- Closes the side of a robot track over one 2,000 mm module, so that spatter and grinding dust stay off the guide behind it.
- Datum: floor level, middle of the module, outer face of the side beam.
- The beam reaches from 45 to 245 mm above the floor. It has M6 threads at height 220, y = 0 and ±850.
- Foot gussets, 12 mm thick, stick out of the beam up to height 165, at y = -769, -531, 231 and 469.
- Brackets 100 mm long stand at y = 0 and ±1,000. They lie 4 mm inside the beam's face and carry a roof strip whose lower edge is at height 376 and whose outer face lies 9 mm inside the beam's face.
- The carriage passes 18 mm inside the beam's face.
- No load but its own weight and a careless boot. Fitters take it off to line up the bed.
- 80 a year.

This sheet has to pass the feet below and the roof brackets above. I make it from 2 mm S235, laser cut, folded once and powder coated.

It covers heights 105 to 374 and ends 2 mm under the roof strip. The beam supports it only up to 245, so the top edge is folded inward by 16 mm to stiffen the free part. The fold stays 4 mm clear of the carriage. At each bracket it is cut away over 104 mm, or half of that at the ends.

Four slots, open at the bottom, go over the gussets. They are 26 mm wide and reach height 172, so there are 7 mm of play on each side and above. After the bed has been lined up, the skirt is lowered 15 mm outside its place and then pushed in, because its fold reaches 5 mm under the roof strip.

Three 7 mm holes take M6 screws. The length is 1,998 mm, for a 2 mm seam.

The model, in build123d:

```python
"""Plain skirt A. Its z = 0 is the lower edge, 105 mm above the floor; x points out of the beam, y along it."""

from build123d import *

LENGTH = 16000
MODULE = 2000  # covers, skirts and rack guards come in this length
SEAM = 2  # gap between sheet pieces
END_SECTION = 5680
SPLICES = [END_SECTION, LENGTH - END_SECTION]
SECTION_ENDS = [0, *SPLICES, LENGTH]
SHEET = 2
SHEET_HOLE = 7  # for M6 across bends
FLANGE_T = 22
END_R = 6
SHOULDER_Z = 220
RIB_L = 70
RIB_T = 12
FOOT_FIRST, FOOT_PITCH = 350, 1000
END_FEET = list(range(FOOT_FIRST, END_SECTION, FOOT_PITCH))
FEET = sorted([*END_FEET, *(LENGTH // 2 + k * FOOT_PITCH for k in range(-2, 3)), *(LENGTH - y for y in END_FEET)])
SOLE_L = 250
SOLE_T = 20
SOLE_Z = 55
SOLE_TOP = SOLE_Z + SOLE_T
GUSSET_H = 90
GUSSET_Y = (SOLE_L - RIB_T) / 2
SKIRT_Z, SKIRT_TOP, SKIRT_FLANGE, SKIRT_SCREW_Z, SKIRT_PLAY = 105, 374, 16, 220, 7
MODULE_SCREWS = [-850, 0, 850]
MODULE_MIDDLES = list(range(MODULE // 2, LENGTH, MODULE))
SUPPORTS = list(range(MODULE // 2, LENGTH, MODULE // 2))  # a strip is screwed at its ends and rests on the one between
SUPPORT_L = 100
DOWN = (Align.CENTER, Align.CENTER, Align.MAX)
SIDES = (1, -1)


def spans(ends):
    return list(zip(ends, ends[1:]))


def within(stations, start, end):
    """The stations of a span, counted from its middle."""
    return [y - (start + end) / 2 for y in stations if start < y < end]


def facing(x, y, z, way):
    """A place whose z axis points the given way."""
    return Location(Plane(origin=(x, y, z), z_dir=way))


def drill(mouths, d, depth):
    if mouths:
        with Locations(*mouths):
            Cylinder(d / 2, depth, align=DOWN, mode=Mode.SUBTRACT)


def folded(path, t, radius):
    """The section of a sheet that lies to the left of the path, with that inside radius at each corner."""
    points = [Vector(p) for p in path]
    normals = [(b - a).normalized().rotate(Axis.Z, 90) for a, b in spans(points)]
    around = list(zip(normals[:1] + normals, normals + normals[-1:]))
    others = [p + (m + n) * (t / (1 + m.dot(n))) for p, (m, n) in zip(points, around)]
    with BuildSketch() as section:
        Polygon(*points, *others[::-1], align=None)
        for point, other, (m, n) in list(zip(points, others, around))[1:-1]:
            inner, outer = (other, point) if m.cross(n).Z > 0 else (point, other)
            fillet(section.vertices().sort_by_distance(inner)[0], radius)
            fillet(section.vertices().sort_by_distance(outer)[0], radius + t)
    return section.sketch


def fold(profile, length):
    """A folded sheet along y, centred on its length."""
    section = Plane.XZ * folded(*profile)
    with BuildPart() as sheet:
        extrude(section, amount=length / 2, both=True)
    return sheet.part


SKIRT = ([(SHEET, 0), (SHEET, SKIRT_TOP - SKIRT_Z), (SHEET - SKIRT_FLANGE, SKIRT_TOP - SKIRT_Z)], SHEET, SHEET)
middle = MODULE_MIDDLES[1]

near = (middle - MODULE / 2 - SOLE_L, middle + MODULE / 2 + SOLE_L)
gussets = within([y + s * GUSSET_Y for y in FEET for s in SIDES], *near)
slots = [(y, RIB_T, SOLE_TOP + GUSSET_H) for y in gussets] + [(y, 2 * (FLANGE_T + RIB_L), SHOULDER_Z) for y in within(SECTION_ENDS, *near)]
with BuildPart() as sheet:
    add(fold(SKIRT, MODULE - SEAM))
    with BuildSketch(Plane.YZ):
        for y, width, top in slots:
            with Locations((y, 0)):
                RectangleRounded(width + 2 * SKIRT_PLAY, 2 * (top + SKIRT_PLAY - SKIRT_Z), END_R)
    extrude(amount=SHEET, mode=Mode.SUBTRACT)
    with Locations(*[(0, y, SKIRT_TOP - SKIRT_Z) for y in within(SUPPORTS, *near)]):
        Box(3 * SKIRT_FLANGE, SUPPORT_L + 2 * SEAM, 5 * SHEET, mode=Mode.SUBTRACT)
    drill([facing(SHEET, y, SKIRT_SCREW_Z - SKIRT_Z, (1, 0, 0)) for y in MODULE_SCREWS], SHEET_HOLE, SHEET)

result = sheet.part
```
